Bottom half of the body of a 114 g folding quadcopter, 300,000 a year. Millimetres; X forward, Y left, Z up from the ground.

- Arm hinges at (19, ±23.3) and (−47, ±21). Their barrels, bore 7.1, rest at z 37.5 and 13. The rear necks, 8 to 10 wide, swing from 111° off X to 0° and stop at both ends. The front necks, as wide, swing from 58° to 180° and stop on the top cover.
- The top cover's 3.4 posts come down on the hinge axes. Screws 1.7 × 8 from below hold it there and at (54, ±16).
- A frame rests at z 26.6, with 1.4 screws at (−26, ±16.3) and (33, ±9.9). Its two prongs shut the camera's stubs in from behind and above.
- The battery pack, 26 wide, underside z 14.6, slides in from the tail. Its two barbs, down to z 9.3, hook in front of x −35.6.
- Camera stubs, 3 across, on the axis x 47.5, z 26.3; housing sides at y ±6.2, with 1 mm rubber rings outside them for friction. The camera tilts from level to 75° down.
- Belly hatch: x −23 to 25, y ±12, less the corner behind x −11.5 and right of y −7.6, where a 0.6 mm aerial comes out to run aft under the belly. Its ears, undersides at z 12.2 and 15.4, take 1.4 screws at (−27, 3) and (29.3, 2.7).
- The tail stands on the ground; 5.6 N on either foot.

This piece carries every hinge, so their positions should come from one tool. I mould it in ABS with a 1.15 mm skin. The core comes from above, and the windows are formed from below, without slides.

Each hinge gets a spigot 6.95 mm across and 1.6 mm high, with 0.15 mm play in the barrel. A recess in its top centres the cover's post, and the screw head sits underneath. The gaps for the rear necks follow the arm's outline at both ends of its swing, so their edges are the stops; they lean 3° to let the mould shut.

Two rails carry the pack, and a wall 11 mm wide with its face at x −35.6 catches the barbs. Camera cheeks stand at y ±7.0, which squeezes the 1 mm rings into 0.8 mm. Their notches are open behind and above, so the camera goes down 4.2 mm behind its place, clear of the wall over its window, and slides forward. The two tail feet taper from 11.5 × 3.5 to 8 × 2.6 mm and are cored, to avoid a thick lump under the skin.

The model, in build123d:

```python
"""Lower shell."""

import math
from collections import namedtuple
from functools import cache
from build123d import *

WALL = 1.0
SKIN = 1.15
RIB = 1.0
DRAFT, FINE_DRAFT = 1.0, 0.6  # degrees: skins; ribs, bosses and bores
CORNER = 0.5
SHUT_OFF = 3  # degrees: the edges of gaps and notches, beside which the mould's halves shut on each other
SIDES = (1, -1)  # left, right
Screw = namedtuple("Screw", "d head height pilot clear seat boss")
SMALL = Screw(1.4, 2.7, 1.16, 1.1, 1.6, 3.0, 3.4)
LARGE = Screw(1.7, 3.2, 1.41, 1.35, 1.9, 3.6, 4.0)
NOSE = 61
BELLY = 8
FLOOR = BELLY + SKIN
HIP_SEAM = 22.6
WAIST_SEAM = 34.5
HINGE_SEAM = 37
NOSE_SEAM = 41.2
HIP_RAKE = ((-60.7, 29.5), (-57.2, HIP_SEAM))  # the hips' skirts rise to the tail
SEAM = ((-80, HIP_RAKE[0][1]), *HIP_RAKE, (-35, HIP_SEAM), (-33.5, 28), (-31.5, 30), (-26, 30), (-24, WAIST_SEAM), (9.5, WAIST_SEAM), (10.5, HINGE_SEAM), (20, HINGE_SEAM), (22, NOSE_SEAM), (80, NOSE_SEAM))
HIP_EDGE = 30.6
HULL_ROWS = ((-58, 12.8, 18, 22.4), (-40, 13, 19.4, 24), (-22, 13, 20.3, 30.5), (-2, 13, 18.4, 32.6), (18, 13, 15.7, 32.6), (37, 12.9, 14.7, 32.6), (56, 12.8, 14.3, 32.6))  # x, half width of the belly, half width and height of the knee
KEEL = ((-55, BELLY), (26, BELLY), (54, 31), (54.3, 38), (-57.6, 38), (-57, HIP_SEAM))  # side view
PROW = ((53.9, 7.5), (48, 14.8), (30, 30), (-70, 30))  # plan, left half
WING_ROWS = ((-23.5, 20.5, 33.2, 1.3), (-8, 21.4, 33.2, 1.3), (8, 21.5, 33.2, 1.3), (14, 28.4, 33.2, 1.5), (34, 27.7, 34.3, 2.8), (NOSE, 26.65, 36.2, 4.8))  # x, half width, underside, edge radius
HIP_LIP = ((-31, 14.2), (-33.4, 19.8), (-40.5, 25.6), (-50, 25.8), (-55.3, 21.7), (-56.9, 14))  # shelf under the rear hinges, left half
HIP_FLOOR = 11.4
CHIN_AT, CHIN_R = (43, 23.5), 12
FOOT_AT, FOOT_TOP, FOOT_SOLE = (-42, 14.9), (11.5, 3.5), (8, 2.6)
FOOT_CORE = (7, 1.2, 5.5)  # length, width and floor of the pocket in each foot
LAMP_Y, LAMP_R, BROW_X, BROW_Z = 21.8, 5.3, 59.4, 43
LAMP_BLEND = ((0, 0), (-8.4, 0), (-6.4, -1, 5), (-3.2, -4.1))  # from each lamp's barrel into the brow, about the lamp's axis
NOSE_SCREW, NOSE_SCREW_SEAT = (54, 16), 37.6
HATCH = ((25, -12), (25, 12), (-23, 12), (-23, -7.6), (-11.5, -7.6), (-11.5, -12))
HATCH_SCREWS, HATCH_EAR = ((-27, 3), (29.3, 2.7)), (12.2, 15.4)
AERIAL_Y, AERIAL_EXIT, CLIP_PITCH = -10.4, -13.6, 6.3
THUMB_NOTCH, THUMB_END = 13, -45
RAIL_RAMP = (-54.5, -47)  # the pack's rails rise from the floor
Arm = namedtuple("Arm", "hinge floor heading fold reach offset root neck inner outer")
FRONT = Arm((19, 23.3), 34, 58, 122, 77.8, 4.4, -62, (3.5, 11.5), ((-64, 4.8, 6), (-77, 8.5)), ((-67, -4.7, 8), (-80, 1)))
REAR = Arm((-47, 21), 8, 111, -111, 71, 5.5, -54.5, (5, 14), ((-59.5, 4.8, 8), (-69.4, 9.3)), ((-64, -4.7, 14), (-73.6, 2.3)))
ARM_ROOT = (4.8, 14.4)
SPIGOT_D = 6.95
SPIGOT_H = 1.6
PIVOT_D = 3.4
CAMERA_AT = (47.5, 26.3)
CAMERA_W = 12.4
CAMERA_TILT = 75
STUB_D = 3
CHEEK_Y, CHEEK = CAMERA_W / 2 + 0.8, 1.2  # a 1 mm ring is squeezed by a fifth
PACK_W = 26
PACK_Z = (14.6, 26.3)
PACK_PLAY = 0.15
CATCH_X = -35.6
CATCH_TOP = 10.2
CATCH_W = 11
DECK_Z = (26.6, 27.6)
GUIDE_Z = 22
FRAME_SCREWS = ((-26, 16.3), (33, 9.9))
BOARD_SCREWS = ((11, -11), (-31, 11))


def slope(degrees):
    return math.tan(math.radians(degrees))


def polar(r, degrees, about=(0, 0)):
    return about[0] + r * math.cos(math.radians(degrees)), about[1] + r * math.sin(math.radians(degrees))


def rect(x0, x1, y0, y1, r=0):
    return [(x0, y0, r), (x1, y0, r), (x1, y1, r), (x0, y1, r)]


def pad(at, length, width, r=0):
    return rect(at[0] - length / 2, at[0] + length / 2, at[1] - width / 2, at[1] + width / 2, r)


def slot(at, length, width):
    return pad(at, length, width, 0.45 * min(length, width))


def strip(a, b, width=RIB):
    n = (Vector(b) - Vector(a)).normalized().rotate(Axis.Z, 90) * (width / 2)
    return [(p[0] + k * n.X, p[1] + k * n.Y) for p, k in ((a, -1), (b, -1), (b, 1), (a, 1))]


def sided(points, side):
    return [(p[0], side * p[1], *p[2:]) for p in points]


def both(half):
    return [*half, *sided(half, -1)[::-1]]


def outline(points, z=0, inset=0):
    """The closed line through corners (x, y) or (x, y, radius) at height z, moved in by inset."""
    at = [Vector(p[0], p[1], z) for p in points]
    turn = math.copysign(1, sum(a.cross(b).Z for a, b in zip(at, at[1:] + at[:1])))
    edges, ends = [], []
    for k, p in enumerate(points):
        a, b = (at[k] - at[k - 1]).normalized(), (at[(k + 1) % len(at)] - at[k]).normalized()
        corner = at[k] + Vector(0, 0, turn).cross(a + b) * (inset / (1 + a.dot(b)))
        if len(p) > 2 and p[2]:
            r, half = max(p[2] - inset * math.copysign(1, turn * a.cross(b).Z), 0.1), math.acos(a.dot(b)) / 2
            ends.append((corner - a * r * math.tan(half), corner + b * r * math.tan(half)))
            edges.append(Edge.make_three_point_arc(ends[-1][0], corner + (b - a).normalized() * r * (1 / math.cos(half) - 1), ends[-1][1]))
        else:
            ends.append((corner, corner))
            edges.append(None)
    lines = [Edge.make_line(ends[k - 1][1], ends[k][0]) for k in range(len(ends))]
    return Wire([e for pair in zip(lines, edges) for e in pair if e])


class Prism(BasePartObject):
    """An outline, true to size at z0, that narrows by its draft toward z1 (or ends as the outline 'to')."""

    def __init__(self, points, z0, z1, draft=FINE_DRAFT, inset=0, to=None, on=Plane.XY, mode=Mode.ADD):
        first = outline(points, z0, inset)
        if to or draft:
            solid = Solid.make_loft([first, outline(to, z1, inset) if to else outline(points, z1, inset + abs(z1 - z0) * slope(draft))], ruled=True)
        else:
            solid = Solid.extrude(Face(first), (0, 0, z1 - z0))
        super().__init__(Part() + solid.moved(on.location), mode=mode)


class Post(BasePartObject):
    """A round boss, pin or hole, d across at z0, that narrows by its draft toward z1."""

    def __init__(self, at, d, z0, z1, draft=FINE_DRAFT, on=Plane.XY, mode=Mode.ADD):
        foot, h = Plane((at[0], at[1], z0), z_dir=(0, 0, z1 - z0)), abs(z1 - z0)
        solid = Solid.make_cone(d / 2, d / 2 - h * slope(draft), h, foot) if draft else Solid.make_cylinder(d / 2, h, foot)
        super().__init__(Part() + solid.moved(on.location), mode=mode)


class Web(Prism):
    """A side view (x, z) carried across from y0 to y1."""

    def __init__(self, profile, y0=-40, y1=40, inset=0, mode=Mode.ADD):
        super().__init__(profile, -y0, -y1, 0, inset, on=Plane.XZ, mode=mode)


class Turned(BasePartObject):
    """A half section (r, z) turned about an upright axis."""

    def __init__(self, profile, at=(0, 0), mode=Mode.ADD):
        solid = Solid.revolve(Face(outline(profile)).moved(Plane.XZ.location), 360, Axis.Z)
        super().__init__(Part() + solid.moved(Pos(at[0], at[1])), mode=mode)


CUT, KEEP = Mode.SUBTRACT, Mode.INTERSECT


def pilot_hole(at, screw, mouth, floor):
    Post(at, screw.pilot + abs(floor - mouth) * slope(FINE_DRAFT), mouth, floor, mode=CUT)
    Post(at, screw.d + 0.2, mouth, mouth + math.copysign(0.25, floor - mouth), 45, mode=CUT)


def screw_seat(at, screw, below, seat, above):
    Post(at, screw.seat, seat, below, -FINE_DRAFT, mode=CUT)
    Post(at, screw.clear, seat, above, 0, mode=CUT)


def round_inside(builder, where, radius=CORNER, longer=2):
    """Rounds the long inside corners whose middles lie where(x, y, z)."""
    fillet([e for e in builder.edges() if e.length > longer and where(*(e @ 0.5)) and e.is_interior], radius)


def hand(arm, side):
    """1 if the arm is the piece as drawn, -1 if it is its mirror."""
    return side if arm.fold > 0 else -side


def hinge(arm, side=1):
    return arm.hinge[0], side * arm.hinge[1]


def arm_place(arm, side, folded=False):
    return Pos(*hinge(arm, side), arm.floor) * Rot(0, 0, side * (arm.heading + folded * arm.fold)) * Pos(arm.reach, -hand(arm, side) * arm.offset)


def arm_point(arm, side, x, y, z=0, folded=False):
    return tuple((arm_place(arm, side, folded) * Pos(x, hand(arm, side) * y, z)).position)


def neck_sweep(arm, side):
    """The gap in the shell that the neck swings through: its edges are the open and the folded stop."""
    edge = lambda points, folded: [(*arm_point(arm, side, p[0], p[1], folded=folded)[:2], *p[2:]) for p in points]
    far = [polar(45, side * (arm.heading + arm.fold * k / 3), hinge(arm, side)) for k in (1, 2)]
    return [*edge([*arm.outer[::-1], (-45, -ARM_ROOT[0])], False), *far, *edge([(-45, ARM_ROOT[0] + 0.15), *arm.inner], True)]


def neck_z(arm):
    return arm.floor + arm.neck[0], arm.floor + arm.neck[1]


def pivot_tip(arm):
    return neck_z(arm)[0] + SPIGOT_H - 0.5


def hull_section(x, belly, half, knee, inset):
    return outline(both([(BELLY, belly), (BELLY + 1.3, belly + 1.05), (knee, half), (39, half + 0.15)]), 0, inset).moved(Plane((x, 0, 0), (0, 0, 1), (-1, 0, 0)).location)


def wing_section(x, half, under, r, inset):
    x += inset * (0 if x == NOSE else 0.5)
    lean = slope(DRAFT)
    return outline([(-half + 3 * lean, under, r), (half - 3 * lean, under, r), (half + 9 * lean, under + 12), (-half - 9 * lean, under + 12)], x, inset).moved(Plane.YZ.location)


@cache
def shell_body(inset=0):
    """The lower shell's solid form, or the room that lies inset within it."""
    with BuildPart() as brow:  # set back between the lamp barrels
        Web([(56.8 - inset, 33), (70, 33), (70, 55), (BROW_X - inset, 55), (BROW_X - inset, 40.5 + inset / 3), (56.8 - inset, 35.6 + inset / 3)], -LAMP_Y, LAMP_Y)
        for side in SIDES:
            Post((side * LAMP_Y, NOSE_SEAM + 0.05), 2 * (LAMP_R - 1.05 * inset), 50, 72, 0, on=Plane.YZ, mode=CUT)
            if not inset:
                Prism([(side * (LAMP_Y + y), NOSE_SEAM + z, *r) for y, z, *r in LAMP_BLEND], 50, NOSE - 0.3, 0, on=Plane.YZ, mode=CUT)
    with BuildPart() as wings:
        add(Solid.make_loft([wing_section(*row, inset) for row in WING_ROWS[2 * bool(inset):]], ruled=True))
        add(brow.part, mode=CUT)
    with BuildPart() as body:
        add(Solid.make_loft([hull_section(*row, inset) for row in HULL_ROWS]))
        Web([(x, z + 2 * inset * (z > 37)) for x, z in KEEL], inset=inset, mode=KEEP)
        Prism(both(PROW), 38 + inset, 0, DRAFT, inset, mode=KEEP)
        Prism(both(HIP_LIP), HIP_EDGE + inset, HIP_FLOOR + inset, DRAFT, inset)
        r = CHIN_R - inset
        with BuildSketch(Plane.XZ.shift_origin((CHIN_AT[0], 0, CHIN_AT[1]))):
            with BuildLine():
                dome = CenterArc((0, 0), r, -90, 88)
                Polyline(dome @ 1, (r + 0.45, 14 + inset), (0, 14 + inset), dome @ 0)
            make_face()
        revolve(axis=Axis((CHIN_AT[0], 0, 0), (0, 0, 1)))
        add(wings.part)
    return body.part


def camera_stop():
    """The edge of the rib that the tilted camera lies against."""
    back, tilt = 4.5, math.radians(CAMERA_TILT)
    return CAMERA_AT[0] - back, CAMERA_AT[1] - (CAMERA_W / 2 + 0.02 - back * math.sin(tilt)) / math.cos(tilt)


def shell_gaps():
    """What is open above the lower shell's rim: the arms' sweep and the pack's mouth."""
    gaps = [Prism(neck_sweep(arm, side), neck_z(arm)[0] - 0.3, arm.floor + 18, -SHUT_OFF, (arm.neck[0] - SKIN) * slope(DRAFT) - 0.02, mode=Mode.PRIVATE) for arm in (FRONT, REAR) for side in SIDES]
    mouth = both([(FLOOR, 11.6), (12.3, PACK_W / 2 + 0.25), (30.3, PACK_W / 2 + 0.25 + 18 * slope(SHUT_OFF))])
    return [*gaps, Prism([(y, z) for z, y in mouth], -80, -52, 0, on=Plane.YZ, mode=Mode.PRIVATE)]


def shell_windows():
    """Openings that are formed from below."""
    with BuildPart() as windows:
        Prism(rect(44.4, 60, -CAMERA_W / 2 - 0.25, CAMERA_W / 2 + 0.25), CAMERA_AT[1] + CAMERA_W / 2, 5, -FINE_DRAFT)
        Prism([(-60, -THUMB_NOTCH / 2), (THUMB_END, -THUMB_NOTCH / 2, 6.4), (THUMB_END, THUMB_NOTCH / 2, 6.4), (-60, THUMB_NOTCH / 2)], FLOOR, 5, -DRAFT)
        Prism(HATCH, FLOOR + 0.01, 5, 0, -0.2)
        for y in (-5.4, 0, 5.4):
            Prism(slot((30.6, y), 5.4, 1.2), 16.2, 5, -FINE_DRAFT)
        for y, places, length in ((0, (-38.3, -34.2, -30.1, -26), 2.4), (6, (-38.3, -33.5, -28.7), 2.2), (-6, (-38.3, -33.5, -28.7), 2.2), (8.8, (-45.5, -40.8, -36.1, -31.4, -26.7), 3.3)):
            for x in places:
                Prism(slot((x, y), length, 1.3), FLOOR, 5, 0)
        Prism(slot((AERIAL_EXIT - 1.5, AERIAL_Y), 5, 1.1), FLOOR, 5, 0)
    return windows.part


def foot_pockets(mode):
    for side in SIDES:
        Prism(slot((FOOT_AT[0] + 0.5, side * FOOT_AT[1]), *FOOT_CORE[:2]), HIP_FLOOR + SKIN + 0.1, FOOT_CORE[2], DRAFT, mode=mode)
        Prism(sided(pad((FOOT_AT[0] + 0.5, FOOT_AT[1] - 1.3), FOOT_CORE[0] - 0.1, 2.6), side), HIP_FLOOR + SKIN + 0.1, HIP_FLOOR - 1.4, DRAFT, mode=mode)  # opens it to the hull


def on(body, *points):
    return [(body, p) for p in points]


x, z = CAMERA_AT
with BuildPart() as shell:
    add(shell_body())
    for side in SIDES:
        at = (FOOT_AT[0], side * FOOT_AT[1])
        Prism(pad(at, *FOOT_SOLE, 0.9), 0, HIP_FLOOR + 0.3, to=pad(at, *FOOT_TOP, 1.1))
    with Locations([(AERIAL_EXIT - 2.4 - k * CLIP_PITCH, AERIAL_Y + side * 1.1) for k in range(6) for side in SIDES]):  # the aerial's clips
        Prism(pad((0, 0), 4.4, 1.64), BELLY + 0.2, BELLY - 1.2, DRAFT)
    add(shell_body(SKIN), mode=CUT)
    Web([*SEAM, (80, 70), (-80, 70)], mode=CUT)
    add(shell_gaps(), mode=CUT)
    Prism(rect(BROW_X - SKIN, BROW_X, -17.4, 17.4), NOSE_SEAM, BROW_Z)
    with BuildPart(mode=Mode.PRIVATE) as inside:
        for side in SIDES:
            for arm in (FRONT, REAR):
                low = neck_z(arm)[0]
                Post(hinge(arm, side), SPIGOT_D + 1.1, low - 0.1, low - 5, -FINE_DRAFT)
                Turned([(0, low - 0.1), (SPIGOT_D / 2, low - 0.1), (SPIGOT_D / 2 - 0.02, low + SPIGOT_H - 0.3), (SPIGOT_D / 2 - 0.3, low + SPIGOT_H), (0, low + SPIGOT_H)], hinge(arm, side))
            Post(sided([NOSE_SCREW], side)[0], LARGE.seat + 2 * SKIN, NOSE_SCREW_SEAT + 1.3, 35, -FINE_DRAFT)
            (a, b), front = FRAME_SCREWS
            Prism(sided(rect(a - 1.6, a + 1.6, b - 1.6, b + 5, 0.6), side), DECK_Z[0], 10, -FINE_DRAFT)
            Post((front[0], side * front[1]), SMALL.boss + 0.1, DECK_Z[0], 10, -FINE_DRAFT)
            Prism(sided(rect(RAIL_RAMP[1], -27, 11.5 - SKIN, 11.5), side), PACK_Z[0] - PACK_PLAY, FLOOR - 0.1, to=sided(rect(RAIL_RAMP[0], -26.9, 11.44 - SKIN, 11.56), side))  # rail under the pack
            Prism(sided(pad((BOARD_SCREWS[0][0], 14.95), SKIN, 5), side), GUIDE_Z - 0.03, BELLY, -FINE_DRAFT)  # props the frame's side guides against the push on the power button above
            Prism(sided(strip((9.2, 19.4), (16.3, 17.1), SKIN), side), 44, 33, -FINE_DRAFT)  # screens the hinge gap
            Prism(sided(rect(x - 4.5, 54, CHEEK_Y, CHEEK_Y + CHEEK), side), z + 1.2, 12, -FINE_DRAFT)  # camera cheek
        Web([(x - 6, z - STUB_D / 2 - 0.05), (x + STUB_D / 2 + 0.05, z - STUB_D / 2 - 0.05, STUB_D / 2 + 0.05), (x + STUB_D / 2 + 0.1, z + 2), (x - 6, z + 2)], -9, 9, mode=CUT)
        Prism(rect(camera_stop()[0] - SKIN, camera_stop()[0], -5, 5), camera_stop()[1], 10, -FINE_DRAFT)
        Prism(rect(CATCH_X - 1.3, CATCH_X, -CATCH_W / 2, CATCH_W / 2), CATCH_TOP, BELLY, 0)
        for at, top in zip(HATCH_SCREWS, HATCH_EAR):
            Post(at, SMALL.boss + 0.1, top, BELLY, -FINE_DRAFT)
        with BuildPart(mode=KEEP):
            add(shell_body(WALL / 2))
    add(inside.part)
    add(shell_windows(), mode=CUT)
    for side in SIDES:
        for arm in (FRONT, REAR):
            low = neck_z(arm)[0]
            screw_seat(hinge(arm, side), LARGE, arm.floor - 2, low, low + 3)
            Post(hinge(arm, side), PIVOT_D - 0.5, pivot_tip(arm), low + SPIGOT_H + 0.1, -25, mode=CUT)
        screw_seat(sided([NOSE_SCREW], side)[0], LARGE, 33, NOSE_SCREW_SEAT, 41)
        for at in sided(FRAME_SCREWS, side):
            pilot_hole(at, SMALL, DECK_Z[0], DECK_Z[0] - (6.5 if at[0] < 0 else 10.6))
    foot_pockets(CUT)
    for at, top in zip(HATCH_SCREWS, HATCH_EAR):
        pilot_hole(at, SMALL, top, top - 3.5)
    round_inside(shell, lambda x, y, z: 33 < z < 36 and abs(y) < 19, longer=9)  # where the hull meets the wings
    round_inside(shell, lambda x, y, z: 30 < x < 40 and 14 < z < 20, longer=20)  # round the chin, and inside the prow
    round_inside(shell, lambda x, y, z: z < FLOOR + 0.1 and 10 < abs(y) < 11, longer=20)  # roots of the pack's rails

result = shell.part
```
